This piece connects battery to ignition, and later to starter, in a 12 V key switch: up to 15 A, as little voltage loss as possible, 20,000 starts.

Depths are measured back from a plastic ledge on which it rests at OFF; the ledge starts 11.2 mm from the axis, in a cup of 26 mm diameter. Three fixed contacts, 4.2 mm flats with 20° ramps round them, stand 0.6 mm behind the ledge on an 8.5 mm radius: starter at 28°, battery at 140°, ignition at 252°. Angles run clockwise seen from the front, as the key turns: 50° from OFF to ON, 75° from OFF to START. The plastic floor is at 1.5 mm. At OFF nothing may touch contacts or floor; once switched, each live point must ride 0.5 mm up on its contact.

Three springs, 4.6 mm across, push from the front at radius 8.5, at 80°, 192° and 297°; put a contact point over each. The piece turns with a shank of 7.5 mm, flats 5.5 mm apart and offset 0.4 mm toward 270°. It must slide there and tilt 1.7°. 100,000 a year.

All three points must be joined, so one plate does the whole job: 1 mm brass sheet, pierced, blanked, embossed and silver plated for low contact resistance.

The disc is 24.8 mm across. It overlaps the ledge by 1.2 mm and clears the cup by 0.6 mm.

Each pip is 1.1 mm high. At OFF it ends 0.4 mm short of the floor, while the plate stays 0.6 mm from the fixed contacts. On a contact it lifts the plate by 1.1 − 0.6 = 0.5 mm. The pips are domes of 3 mm radius, which climb the ramps smoothly and wipe as they slide.

The hole is 7.7 mm with flats 5.7 mm apart. That leaves 0.2 mm of play for sliding and tilting, and the offset allows one way round only.

Between hole and rim there is 8.5 mm of width, so 15 A is under 2 A/mm² even on one side.

The part in CadQuery (millimetres):

```python
"""Moving contact. z runs back from the plate's front face; at OFF the ledge is at z = 1."""

import math

import cadquery as cq

ON, START = 50, 75  # key angles from OFF
SHANK_D = 7.6
SHANK_FLATS = 5.6
SHANK_OFFSET = 0.4
POST_CIRCLE_R = 8.5
BATTERY, POST_SPREAD = 140, 112
POST_ANGLES = [BATTERY + i * POST_SPREAD for i in (-1, 0, 1)]  # starter, battery, ignition
CONTACT_D, CONTACT_T, PIP_H, PIP_R = 24.8, 1, 1.1, 3
CONTACT_PLAY = 0.1
PIP_LEADS = (START + 16, ON + 10, ON + 10)  # ignition closes at 33 degrees, as the detent snaps; starter at 66
PIP_ANGLES = [math.radians(post - lead) for post, lead in zip(POST_ANGLES, PIP_LEADS)]
PIP_CENTRES = [(POST_CIRCLE_R * math.cos(a), POST_CIRCLE_R * math.sin(a)) for a in PIP_ANGLES]


def double_d(diameter, flats, offset, height):
    flat_bar = cq.Workplane("XY").center(0, -offset).rect(2 * diameter, flats).extrude(height)
    return cq.Workplane("XY").circle(diameter / 2).extrude(height).intersect(flat_bar)


def pip_spheres(radius):
    plane = cq.Workplane("XY", origin=(0, 0, CONTACT_T + PIP_H - PIP_R))
    return plane.pushPoints(PIP_CENTRES).sphere(radius)


shank_hole = double_d(SHANK_D + CONTACT_PLAY, SHANK_FLATS + CONTACT_PLAY, SHANK_OFFSET, CONTACT_T)
below = cq.Workplane("XY").rect(2 * CONTACT_D, 2 * CONTACT_D).extrude(-2 * PIP_R)

contact = (
    cq.Workplane("XY")
    .circle(CONTACT_D / 2)
    .extrude(CONTACT_T)
    .cut(shank_hole)
    .union(pip_spheres(PIP_R))
    .cut(pip_spheres(PIP_R - CONTACT_T))
    .cut(below)
)

result = contact
```
